Each of two links, one on either side of a tilting furnace, hangs the rear of the body on a lifting arm.

- Pin centres: with everything at rest, the body's pin is 170 behind and 252 below the arm's pin.
- Both ends turn on 25 mm pins in bronze bushes, 32.06 outside and 35 long, pressed into the link.
- At the arm the link works between two steel faces 36 apart, which it mustn't touch; only the bushes may.
- Load: a pull of up to 3.3 kN, at full tilt with a frozen charge; and a push of up to 5.8 kN, if the cylinders are still driven down when the body has landed. It swings by up to 50° at its ends.
- Left and right links lift the same rigid body, so their centre distances must match.
- Dust and metal splashes.
- Two for each furnace, 120 a year.

The link pulls, and is pressed only when the body has landed, so it is a straight bar with an eye at each end. The push of 5.8 kN is 3 MPa on its 60 x 30 mm, and so short and thick a bar won't buckle. The pins' places at rest give a centre distance of √(170² + 252²) = 304 mm.

It is flame-cut from S355 and milled all round. Both 32 mm eyes are bored in one set-up. That keeps them parallel and their distance the same from link to link; if one link were longer, it would lift its side of the body less and twist it.

The thickness is 30 mm. The 35 mm bushes then stand out 2.5 mm on each side, and the link stays 3 mm clear of the arm's faces.

The width of 60 mm, with fully round ends, leaves 14 mm of steel round each bush to hold the press fit. The load would allow far less: 3.3 kN on the (60 - 32) x 30 mm beside an eye is 4 MPa. I keep the sides parallel all the same, since a waist would only add milling.

The part in FreeCAD (millimetres):

```python
"""Lift link, laid along y with the body's pin at the origin.

The pins' places are (y, z) on the furnace at rest, with y to the rear and z up.
"""

import math

import FreeCAD as App
import Part
from FreeCAD import Vector

LIFT_PIN = (640, 560)
ARM_END = (470, 812)
LINK_W, LINK_T = 60, 30
BUSH_D = 32
PX = Vector(1, 0, 0)

long = math.dist(LIFT_PIN, ARM_END)
x = -LINK_T / 2
r = LINK_W / 2

outline = Part.Wire([
    Part.LineSegment(Vector(x, 0, -r), Vector(x, long, -r)).toShape(),
    Part.Arc(Vector(x, long, -r), Vector(x, long + r, 0), Vector(x, long, r)).toShape(),
    Part.LineSegment(Vector(x, long, r), Vector(x, 0, r)).toShape(),
    Part.Arc(Vector(x, 0, r), Vector(x, -r, 0), Vector(x, 0, -r)).toShape(),
])
part = Part.Face(outline).extrude(PX * LINK_T)

for y in (0, long):
    part = part.cut(Part.makeCylinder(BUSH_D / 2, LINK_T, Vector(x, y, 0), PX))

result = part
Part.show(result)
```
